A turtle robot needs its back: a cover that takes kicks and chair legs without splintering. x counts forward from the rear axle and z up from the two rear rests.

- Rear rests: x = -22 to -11, 20 to 41 mm out, z = 0.
- Deck: top at z = 10.7, rounded to 54.9 mm radius about x = 31. At x = 88 its edge is 50 mm out, with a 4.2 mm socket on each side at z = 4.35.
- Plugs inside reach z = 76, up to 25.4 mm out, from x = 70 to 88.
- A 21 mm neck leaves forward in the middle, rising at 45°.
- Wheels: the rear pair, 68 mm across, turns about x = 0, z = -12, from 63 mm out. The front pair, 72 mm across, turns about x = 139, z = -10, from 55.6 mm out.
- The head sweeps 44 mm about x = 186, above z = 92.
- A toggle switch with a 6 mm bush goes in the back.
- Up to 450 g; weight toward the rear wheels is welcome.
- It must lift off for battery changes. One a year.

Weight is welcome and splinters aren't, so I choose metal. One a year rules out press tools, and milling would waste nearly a whole billet. That leaves a sand casting in A356, with a 3.4 mm wall that fills well in sand. It weighs about 0.36 kg.

The dome is an ellipsoid behind and runs forward as a hood. Its crown is 97 mm over the rim, which clears the plugs. The rim lies 3 mm above the widest section, so the skirt has draft. The front is cut at a slant of 43°, which lets the neck out and leaves a visor over it. At the visor's tip the roof slopes by about 27°, which thins the wall there to 3.4 × cos 27° = 3.0 mm, about the least for aluminium in sand. So the core's roof must be drawn 0.4 mm lower there, which gives 3.8 × cos 27° = 3.4 mm.

Inside each side lug a ledge rests on the deck, and the rear rim sits on the two rests, so the shell stands in place without screws. An M4 screw in each lug has its tip in the deck's socket as a pin, and the thread wears in metal, not in wood. A small flat at the back seats the switch in a 6.35 mm hole. One core forms the inside, visor and ledges together.

CAD program (FreeCAD, mm):

```python
"""Shell."""

import FreeCAD as App
import Part
from FreeCAD import Vector
from math import cos, hypot, radians, sin, sqrt, tan

SERVO_W = 20
REAR_D = 68
REAR_Z = REAR_D / 2
BASE_Z, BASE_T = REAR_Z + SERVO_W / 2, 12.7
DECK = BASE_Z + BASE_T
BASE_CENTRE = 31
HOUSING = 2
BLOCK_TOP = BASE_Z + HOUSING
SHELL_R = 60.3
SHELL_WALL = 3.4  # thick enough to fill in sand
SHELL_H = 97  # it clears the plugs that stand in the controller
SHELL_ROWS = [(60, 59.3, 100), (88, 56.5, 98), (115, 52.5, 91), (140, 48.5, 80), (165, 44, 67.5)]
SHELL_Z, EQUATOR = BLOCK_TOP, 3  # the rim lies this far over the equator, which gives the skirt its draft
VISOR_X, VISOR_SLANT = 91, 43
LUG_Y, LUG_H, LUG_RAMP, LUG_BLEND, LUG_END, LUG_DRAFT = 61.5, 10, (60, 84), 60, 99, 2
LUG_SCREW_X = 88
LUG_SCREW_Z = BASE_Z + BASE_T / 2
LUG_SCREW_D = 4
LEDGE_Y, LEDGE_L, LEDGE_T = 46.5, 16, 4  # a ledge inside each lug rests on the deck, and the rim on the rear blocks
SWITCH_RISE, SWITCH_FLAT, SWITCH_HOLE = 20, 0.6, 6.35
SWITCH_OUT = Vector(-cos(radians(SWITCH_RISE)), 0, sin(radians(SWITCH_RISE)))
SWITCH_REACH = hypot(SHELL_R * SWITCH_OUT.x, SHELL_H * SWITCH_OUT.z)
SWITCH_AT = Vector(BASE_CENTRE + SHELL_R**2 * SWITCH_OUT.x / SWITCH_REACH, 0, SHELL_H**2 * SWITCH_OUT.z / SWITCH_REACH - EQUATOR) - SWITCH_OUT * SWITCH_FLAT


def half_space(point, normal):
    """A large block on the side of a plane that its normal points to."""
    block = Part.makeBox(600, 600, 600, Vector(-300, -300, 0))
    return block.transformed(App.Placement(point, App.Rotation(Vector(0, 0, 1), normal)).toMatrix())


def dome_rows(centre, length, half, height, front, wall=0):
    """Rows of a cap whose back is an ellipsoid; with a wall, those of the room inside it."""
    back = [(centre - (length - wall) * cos(radians(a)), (half - wall) * sin(radians(a)), (height - wall) * sin(radians(a))) for a in (1.5, 12, 24, 38, 54, 71, 90)]
    return back + [(x, w - wall, h - wall) for x, w, h in front]


def dome(rows):
    """A smooth body through upright ellipses, its equator just under z = 0."""
    wires = []
    for x, half, height in rows:
        ellipse = Part.Ellipse(Vector(x, 0, -EQUATOR - height), Vector(x, half, -EQUATOR), Vector(x, 0, -EQUATOR))
        wires.append(Part.Wire([ellipse.toShape()]))
    return Part.makeLoft(wires, True, False, False, 8)


def shell_body():
    """The shell's outside with its lugs, before the visor is cut; z = 0 is the rim."""
    inset = LUG_H * tan(radians(LUG_DRAFT))
    lugs = Part.makeWedge(
        LUG_RAMP[0], 0, -LUG_Y, -LUG_Y + inset, LUG_RAMP[0] + inset,
        LUG_END, LUG_H, LUG_Y, LUG_Y - inset, LUG_END - inset,
    ).rotated(Vector(0, 0, 0), Vector(1, 0, 0), 90)

    # a hollow ramp blends each lug into the shell
    start, end = Vector(LUG_RAMP[0], SHELL_R - 2.5, 0), Vector(LUG_RAMP[1], LUG_Y, 0)
    chord = end - start
    across = Vector(-chord.y, chord.x, 0) * (1 / chord.Length)
    centre = (start + end) * 0.5 + across * sqrt(LUG_BLEND**2 - (chord.Length / 2) ** 2)
    for side in (1, -1):
        lugs = lugs.cut(Part.makeCone(LUG_BLEND, LUG_BLEND + inset, LUG_H, Vector(centre.x, side * centre.y, 0)))

    body = dome(dome_rows(BASE_CENTRE, SHELL_R, SHELL_R, SHELL_H, SHELL_ROWS))
    body = body.common(half_space(Vector(0, 0, 0), Vector(0, 0, 1)))
    body = body.fuse(lugs).removeSplitter()
    return body.cut(half_space(SWITCH_AT, SWITCH_OUT))


def shell_room():
    room = dome(dome_rows(BASE_CENTRE, SHELL_R, SHELL_R, SHELL_H, SHELL_ROWS, SHELL_WALL))
    room = room.cut(half_space(SWITCH_AT - SWITCH_OUT * SHELL_WALL, SWITCH_OUT))
    seat, reach = DECK - SHELL_Z, LUG_Y - LEDGE_Y
    x = LUG_SCREW_X - LEDGE_L / 2
    profile = Part.makePolygon([  # the two ledges
        Vector(x, LEDGE_Y, seat),
        Vector(x, LUG_Y, seat),
        Vector(x, LUG_Y, seat + LEDGE_T + reach),
        Vector(x, LEDGE_Y, seat + LEDGE_T),
        Vector(x, LEDGE_Y, seat),
    ])
    ledge = Part.Face(profile).extrude(Vector(LEDGE_L, 0, 0))
    return room.cut(ledge).cut(ledge.mirror(Vector(0, 0, 0), Vector(0, 1, 0)))


VISOR_NORMAL = Vector(-sin(radians(VISOR_SLANT)), 0, cos(radians(VISOR_SLANT)))

shell = shell_body().common(half_space(Vector(VISOR_X, 0, 0), VISOR_NORMAL))
shell = shell.cut(shell_room())
shell = shell.cut(Part.makeCylinder(LUG_SCREW_D / 2, 2 * LUG_Y + 2, Vector(LUG_SCREW_X, -LUG_Y - 1, LUG_SCREW_Z - SHELL_Z), Vector(0, 1, 0)))
shell = shell.cut(Part.makeCylinder(SWITCH_HOLE / 2, 4 * SHELL_WALL, SWITCH_AT - SWITCH_OUT * (2 * SHELL_WALL), SWITCH_OUT))

result = shell.removeSplitter()
Part.show(result)
```
